- Keeps two caster wheels apart on a common 50 mm axle, so that each can turn by itself.
- It sits between the inner rings of two ball bearings, whose facing sides are 10 mm apart.
- The flat faces of those rings are free up to 62 mm diameter; seals begin outside that.
- An M16 screw in the axle's end clamps the whole row of rings and spacers with about 50 kN.
- 100 a year.

The clamping force passes through this ring, so its end faces matter more than anything else. With a 60 mm outside, a 50.5 mm bore and 1 mm chamfers, each end face has 477 mm², and 50 kN gives 105 MPa. C45 takes that without setting, so the screw keeps its tension.

The outside stays 1 mm inside the free face of the bearing rings all round, and so can't touch a seal. The bore has 0.5 mm of play, because the bearings locate the axle and the spacer only has to slide on. It is turned from tube to a length of 10 mm, with a small chamfer on every edge so that no burr holds the faces apart.

CAD program (FreeCAD, mm):

```python
"""Middle spacer."""

import FreeCAD as App
import Part
from FreeCAD import Vector

LEAD_IN = 1
TWIN_GAP = 10
LEG_BORE = 60
WHEEL_BEARING = (50, 90, 20)

bore = WHEEL_BEARING[0] + 0.5
outside = LEG_BORE
width = TWIN_GAP
lead = LEAD_IN

ring = Part.makeCylinder(outside / 2, width).cut(Part.makeCylinder(bore / 2, width))
rims = [e for e in ring.Edges if isinstance(e.Curve, Part.Circle)]
p = ring.makeChamfer(lead, rims)

result = p
Part.show(result)
```
